In an air-cooled 3 kW fuel cell stack, each cell needs a layer that lets air run from top to bottom, touches the membrane on one side and a metal plate on the other, and carries 64 A between them. The cell is 248 mm wide and 84 mm high. From its centre, rubber seals begin 108.5 mm to each side, and six clamping rods in 6 mm sleeves pass through at 0 and 92 mm to each side, 31 mm above and below. Each layer passes 1.4 litres of air a second, which should stay below 5 m/s for small fans, and takes up 39 W; the air is damp, the membrane acidic, the clamping pressure constant. The layer may be 2.5 mm thick at most, and 3,650 are needed a year.

Damp air and an acidic membrane call for a metal that resists both, and a stack of many such layers calls for a thin one. I corrugate 0.08 mm titanium foil wave by wave in a press, since it would tear if all were formed at once; at 3,650 a year the tool pays. A carbon coat then keeps the contact faces from oxidising.

The fin is 2 mm high, with 47 waves at a pitch of 4.6 mm. Flat crests 1.6 mm wide press on membrane and plate and carry the current. The foil fills only 6% of the section, which leaves 405 mm² for the air: 1.4 l/s runs at about 3.5 m/s.

It is 216.2 mm wide and so stops 0.4 mm short of the seals. Six notches, 8 mm wide and 14.1 mm deep, open to the edges. They bottom on the rods' sleeves, which place the fin, and leave 1 mm on each side for air.

CAD program (build123d, mm):

```python
"""Cathode fin. Corrugated foil, open at top and bottom: the air in it feeds the cathode and cools the cell. Drawn lying flat, with the cell's top toward +Y."""

import math
from build123d import *

CELL = (248, 84)
FOIL_T = 0.08
FIN_H, FIN_PITCH, FIN_CREST, FIN_WAVES = 2, 4.6, 1.6, 47
RODS = [(x, y) for x in (-92, 0, 92) for y in (-31, 31)]
ROD_HOLE_D = 6.2
FIN_NOTCH = 8
CUT = Mode.SUBTRACT


def outline(points, plane=Plane.XY):
    """A closed polygon; a third number rounds that corner."""
    with BuildSketch(plane) as sketch:
        with BuildLine():
            Polyline(*[p[:2] for p in points], close=True)
        make_face()
        for x, y, radius in (p for p in points if len(p) == 3):
            fillet(sketch.vertices().sort_by_distance((x, y))[0], radius)
    return sketch.sketch


def fin_wave(side):
    """The fin's upper face for side 1, or its lower one for -1, as (x, z) corners."""
    shift = side * FOIL_T / 2 * math.tan(math.atan2(FIN_H - FOIL_T, FIN_PITCH / 2 - FIN_CREST) / 2)
    crest, foot, end = FIN_CREST / 2 + shift, (FIN_PITCH - FIN_CREST) / 2 + shift, FIN_WAVES * FIN_PITCH / 2
    low = FOIL_T * (side > 0)
    high = low + FIN_H - FOIL_T
    wave = [(-foot, low), (-crest, high), (crest, high), (foot, low)]
    return [(-end, low), *[((k + 0.5) * FIN_PITCH - end + x, z) for k in range(FIN_WAVES) for x, z in wave], (end, low)]


def fin_plan():
    """Its notches bottom on the tie rods, and are wide enough to let the air round them."""
    depth = CELL[1] / 2 - RODS[-1][1] + ROD_HOLE_D / 2
    with BuildSketch() as sketch:
        Rectangle(FIN_WAVES * FIN_PITCH, CELL[1])
        with Locations(*[(x, math.copysign(CELL[1] / 2, y)) for x, y in RODS]):
            RectangleRounded(FIN_NOTCH, 2 * depth, 1, mode=CUT)
    return sketch.sketch


with BuildPart() as part:
    extrude(outline(fin_wave(-1) + fin_wave(1)[::-1], Plane.XZ), CELL[1] / 2, both=True)
    extrude(fin_plan(), FIN_H, mode=Mode.INTERSECT)

result = part.part
```
